A fume bell hangs in front of a soldering head and moves with it. This part carries the bell from the head's front cover.

Datum: the point on the cover's upright face midway between two M4 threads, which are 56 mm apart on a level line.

- Bell's neck: 64 mm outside, thin stainless. Its axis passes 58.8 mm in front of the face and 42 mm below the datum, and leans 20 degrees so that the mouth looks back toward the bit.
- A hose is clamped on the neck from 5 mm above that point.
- Bell and hose pull with up to 20 N.
- Warm flux fume; wiped with solvent.
- The bell stays on for good.
- 200 a year.

One folded piece can do both jobs: a ring round the neck and a flange on the cover, with the 20 degree lean made in the bend. No wedge or second bracket is needed.

I make it from 304, so it can be welded to the stainless bell and needs no paint in the fume. It is laser cut, bent once and polished.

The ring is 104 mm across with a 64.2 mm bore, which lets the neck slip in for welding. At 3 mm thick it stays 2 mm under the hose. A pull of 20 N on the 58.8 mm arm gives 1,176 N mm at the bend; over 104 mm of width that is under 8 MPa, so the bell hangs stiffly.

The flange stands up against the cover, with two 4.5 mm holes for the M4 screws, their centres 8 mm below its top edge. The ring has no screw holes, as the bell is welded in and nothing else fastens there.

The model, in build123d:

```python
"""Bell ring. Holds the bell at its lean, from the head's front cover.
The origin lies on the neck's axis, 58.8 in front of the datum on the cover and 42 below it; y runs toward the cover, z up."""

import math
from build123d import *

def row(count, pitch, middle=0):
    return [middle + (k - (count - 1) / 2) * pitch for k in range(count)]


def grid(us, vs):
    return [(u, v) for u in us for v in vs]


CLEARANCE = {3: 3.4, 4: 4.5, 5: 5.5, 6: 6.6, 8: 9}
R_FRONT = -30
R_PLATE_Z = 262
R_PLATE_T = 8
R_COVER_T = 1.2
BELL_AT = (6, -90, 224)
BELL_LEAN = 20
BELL_NECK = 64
RING_D, RING_T, RING_SCREW_X = 104, 3, row(2, 56)
SUB = Mode.SUBTRACT
UPWARD = (Align.CENTER, Align.CENTER, Align.MIN)
DOWNWARD = (Align.CENTER, Align.CENTER, Align.MAX)
FACING = {"+z": Rot(0, 0, 0), "-z": Rot(180, 0, 0), "+y": Rot(-90, 0, 0), "-y": Rot(90, 0, 0), "+x": Rot(0, 90, 0), "-x": Rot(0, -90, 0)}


def on(side, level, points=((0, 0),)):
    """Places on the face that looks toward side; points are the two other coordinates, in the order x, y, z."""
    k = "xyz".index(side[1])
    return [Pos(*p[:k], level, *p[k:]) * FACING[side] for p in points]


def outline(corners, plane=Plane.XY):
    """A sketch through corners (u, v) or (u, v, radius)."""
    area = sum(a[0] * b[1] - b[0] * a[1] for a, b in zip(corners, [*corners[1:], corners[0]]))
    with BuildSketch(plane) as sketch:
        Polygon(*[c[:2] for c in (corners if area > 0 else corners[::-1])], align=None)
        for corner in (c for c in corners if len(c) == 3):
            fillet(sketch.vertices().sort_by_distance((*corner[:2], 0))[0], corner[2])
    return sketch.sketch


def boss(places, d, height):
    with Locations(*places):
        Cylinder(d / 2, height, align=UPWARD)


def drill(places, d, depth):
    with Locations(*places):
        Cylinder(d / 2, depth, align=DOWNWARD, mode=SUB)


def clear(places, m, depth):
    drill(places, CLEARANCE[m], depth)


def strip(path, t, plane, inside):
    """The section of a sheet along path, with its metal on the left."""
    points = [Vector(*p) for p in path]
    lefts = [Vector(a.Y - b.Y, b.X - a.X).normalized() for a, b in zip(points, points[1:])]
    near, far = [], []
    for p, before, after in zip(points, [lefts[0], *lefts], [*lefts, lefts[-1]]):
        q = p + (before + after) * (t / (1 + before.dot(after)))
        turn = before.cross(after).Z
        radii = ((), ()) if abs(turn) < 1e-6 else ((inside + t,), (inside,)) if turn > 0 else ((inside,), (inside + t,))
        near.append((p.X, p.Y, *radii[0]))
        far.append((q.X, q.Y, *radii[1]))
    return outline(near + far[::-1], plane)


def folded(path, t, plane, span, inside=None):
    """Sheet bent along path, with an inside radius of one thickness as a rule; span runs along the plane's normal."""
    start, end = span if isinstance(span, tuple) else (-span / 2, span / 2)
    extrude(strip(path, t, plane.offset(start), inside or t), end - start, dir=plane.z_dir)


back = R_FRONT - R_COVER_T - BELL_AT[1]
screws = R_PLATE_Z + R_PLATE_T / 2 - BELL_AT[2]
with BuildPart() as ring:
    folded([(0, 0), (back, back * math.tan(math.radians(BELL_LEAN))), (back, screws + 8)], RING_T, Plane.YZ, RING_D)
    with Locations(Rot(BELL_LEAN, 0, 0)):
        boss(on("+z", 0), RING_D, RING_T)
        drill(on("+z", RING_T), BELL_NECK + 0.2, RING_T)
    clear(on("+y", back, grid(RING_SCREW_X, [screws])), 4, RING_T)

result = ring.part
```
